This part closes the top of a small winding drum, so that a 0.3 mm line can't climb off. The datum is the drum's top face, on its axis. The drum is 16 mm across and stands 2 mm above a lower flange of 26 mm. An M2 x 10 pan-head screw, its head 4 mm across and 1.6 mm high, comes from above and clamps everything to a servo output, whose threaded hole begins 4.4 mm below the datum and ends 8.9 mm below it. A flat adhesive patch covers the head. The top is exposed on the forearm, where sleeves and fingers brush it. Forty a year.

A plain disc does this job, and 40 a year are quickly printed in PLA. It lies on the face that guides the line.

The diameter matches the lower flange, 26 mm, so the groove has 5 mm walls on both sides. The lower rim has a 0.4 mm chamfer.

The screw settles the thickness. With a 1.6 mm web under the head, its tip ends 8.4 mm below the drum's top: 4 mm of thread are engaged and 0.5 mm is left in the hole. A 1 mm web would let the screw bottom before it clamps. The counterbore is 4.6 mm wide and 1.8 mm deep, so the head lies 0.2 mm below the surface and the patch stays flat. That adds up to 3.4 mm. The exposed upper rim is rounded to 1 mm, so that it doesn't catch on cloth.

The part in build123d (millimetres):

```python
"""Spool cap."""

from build123d import *

UP = (Align.CENTER, Align.CENTER, Align.MIN)
SPOOL_D = 26
CAP_T, CAP_WEB = 3.4, 1.6  # the upper flange is a piece of its own, so that both print flat
CAP_ROUND = 1
SPOOL_SCREW_HOLE = 2.4
SPOOL_HEAD_HOLE = 4.6

with BuildPart() as cap:
    Cylinder(SPOOL_D / 2, CAP_T, align=UP)
    chamfer(cap.edges().sort_by(Axis.Z)[0], 0.4)
    fillet(cap.edges().sort_by(Axis.Z)[-1], CAP_ROUND)
    with Locations((0, 0, CAP_T)):
        CounterBoreHole(SPOOL_SCREW_HOLE / 2, SPOOL_HEAD_HOLE / 2, CAP_T - CAP_WEB)

result = cap.part
```
